Twenty-eight magnets of alternating polarity, each 4 mm wide, 10 mm long and 1.5 mm thick, need a ring behind them that closes their field and holds them in a robot joint's motor, at up to 2,200 rpm and 0.65 N m. Their backs lie on a 46.55 mm circle; the ring is carried by an aluminium disc whose rim is 46.63 mm across and 2.1 mm long and ends at a flange, and from that flange the magnets reach from 1.3 to 11.3 mm. A fixed lining of 49.9 mm bore surrounds it, the next fixed wall stands at 13.4 mm, the motor warms to 80 °C, and 1,500 rings are needed a year.

The ring must be magnetic and needs little strength, so mild steel S235 serves. Each magnet's flux splits in two behind it. At an estimated 0.9 T, a wall of 1.2 mm carries 4 × 0.9 / (2 × 1.2) = 1.5 T, which this steel takes without saturating.

That wall on a 46.6 mm bore gives 49 mm outside and leaves 0.45 mm to the fixed lining. The bore leaves a thin glue line behind the magnets and is 0.03 mm tight on the disc's rim. Warming tightens that fit, since aluminium inside steel grows more.

The length of 11.8 mm covers the magnets with 0.5 mm to spare at the open end.

It is turned from tube, with bore and outside in one chucking, so the wall is even and the rotor stays balanced. Blackening adds next to no thickness, but keeps rust off only with a film of oil. The bore must be degreased before the magnets are glued in, and the oil then goes on the outside only.

The part in CadQuery (millimetres):

```python
"""Rotor yoke."""

import cadquery as cq

LEAD_IN = 0.3
EDGE = 0.2
STATOR_D = 43
AIR_GAP = 0.3
MAGNET_T = 1.5
YOKE_BORE = STATOR_D + 2 * (AIR_GAP + MAGNET_T)
YOKE_D, YOKE_L = 49, 11.8

result = (
    cq.Workplane("XY")
    .circle(YOKE_D / 2)
    .circle(YOKE_BORE / 2)
    .extrude(YOKE_L)
    .edges(cq.selectors.RadiusNthSelector(0))
    .chamfer(LEAD_IN)
    .edges(cq.selectors.RadiusNthSelector(-1))
    .chamfer(EDGE)
)
```
